A thin steel bellows seals the moving stem of a vacuum switch, and this part closes its inner end on the stem and keeps arc droplets off its folds. Taking the top of the stem's 23 mm collar as datum, the shank above it is 17.9 mm across, the bellows' 32 mm end cuff must be centred with its end at 0.7 mm, and the folds rise 36 mm from there at the same diameter. The arc burns between 26 mm contacts that meet 22.9 mm below. Everything slides in a 45 mm ceramic bore, which should stay at least 3 mm away. There is air inside the bellows and vacuum outside, with up to 72 N pressing the part on to the collar. Joints have 0.1 mm layers, made at about 820 °C; 20,000 a year.

One drawn cup can be both seal and umbrella. I use 304L stainless, 0.5 mm thick, pierced with an 18.1 mm hole for the shank. Its floor rests on the collar, and the bellows' cuff rests on the floor.

Between floor and wall is a short cone, 3 mm high. Inside, it narrows to about 32 mm at the floor, so the cuff centres itself as it is lowered in.

The wall is 37 mm across and 9 mm high, which makes the whole cup 12 mm high. It leaves 2 mm round the folds and 4 mm to the ceramic. It need not cover the whole bellows: a droplet from the 26 mm contacts that clears the cup's edge is already heading outwards and cannot turn back to the folds.

The surface is electropolished. The joint areas are nickel-plated, because braze filler does not wet bare stainless. The open rim is simply tumbled round, since it faces metal of its own polarity.

The part in build123d (millimetres):

```python
"""Bellows shield. Closes the bellows on the stem and keeps droplets off its folds; its cone centres the lower cuff.
The floor's underside lies on z = 0, one braze layer (0.1 mm) above the top of the collar."""

from math import atan2, tan
from build123d import *

HUB_D = 33.8
PRESSED_PLAY = 0.2
STEM_D = 18
BOSS_D = 22
BELLOWS_D = 32
SHIELD_T = 0.5
SHIELD_R = 3
CUP_D, CUP_H, CUP_FLOOR_D, CUP_CONE_H, CUP_R = 37, 12, 32.6, 3, 1
ROUND_PLAY = 0.1
SHANK_D = STEM_D - ROUND_PLAY
FIXED_CAP_HOLE, MOVING_CAP_HOLE, SHIELD_HOLE, SEAT_D = (d + PRESSED_PLAY for d in (BOSS_D, HUB_D, SHANK_D, BELLOWS_D))
ON_FLOOR = (Align.CENTER, Align.CENTER, Align.MIN)


def round_form(*corners):
    """A solid of revolution, from its corners (r, z, radius) in rising order."""
    with BuildPart() as form:
        with BuildSketch(Plane.XZ) as section:
            Polygon((0, corners[0][1]), *[(r, z) for r, z, _ in corners], (0, corners[-1][1]), align=None)
            for r, z, radius in corners:
                if radius:
                    fillet(section.vertices().sort_by_distance((r, z, 0))[0], radius)
        revolve(axis=Axis.Z)
    return form.part


def bellows_shield_form(inset):
    r, floor = CUP_D / 2, CUP_FLOOR_D / 2
    mitre = inset * tan(atan2(CUP_CONE_H, r - floor) / 2)
    knee = CUP_CONE_H + inset * tan(atan2(r - floor, CUP_CONE_H) / 2)
    return round_form((floor - mitre, inset, CUP_R - inset), (r - inset, knee, SHIELD_R - inset), (r - inset, CUP_H, 0))


form = bellows_shield_form
thickness = SHIELD_T
hole = SHIELD_HOLE

outside, inside = form(0), form(thickness)
with BuildPart() as shell:
    add(outside)
    add(inside, mode=Mode.SUBTRACT)
    Cylinder(hole / 2, thickness, align=ON_FLOOR, mode=Mode.SUBTRACT)

result = shell.part
```
